A carriage runs on four steel rollers whose vee grooves are made for a 10 mm round track, and this part is that track on one side of the axis. It lies in an open aluminium seat 499 mm long, whose lips are rolled over it, between end blocks 500 mm apart; measured from the middle of the seat, the roller axes travel to 223 mm each way. A roller presses on it with up to about 300 N sideways and 110 N vertically, always along the same lines, in a dusty workshop and without added grease; the yearly need is 600.

The roller touches the rod on two narrow lines, which would soon wear grooves in soft steel or aluminium. Hardened, ground and chromed shafting is sold ready at 10 mm h6, so the shop only has to cut it and grind the ends.

The seat supports the rod all along, so bending doesn't set its size; the rollers' groove does. The length is 476 mm. Each end then lies 238 mm from the middle, 15 mm beyond the last roller position and 12 mm short of the end block. A longer rod would carry nothing.

A 0.5 mm chamfer on both ends leads the rod into its seat without shaving the aluminium.

The part in build123d (millimetres):

```python
"""Guide rod."""

from build123d import *

LEAD_IN = 0.5  # chamfer at both ends
ROD_D = 10
ROD_L = 476

with BuildPart() as rod:
    Cylinder(ROD_D / 2, ROD_L)
    chamfer(rod.edges().filter_by(GeomType.CIRCLE), LEAD_IN)

result = rod.part
```
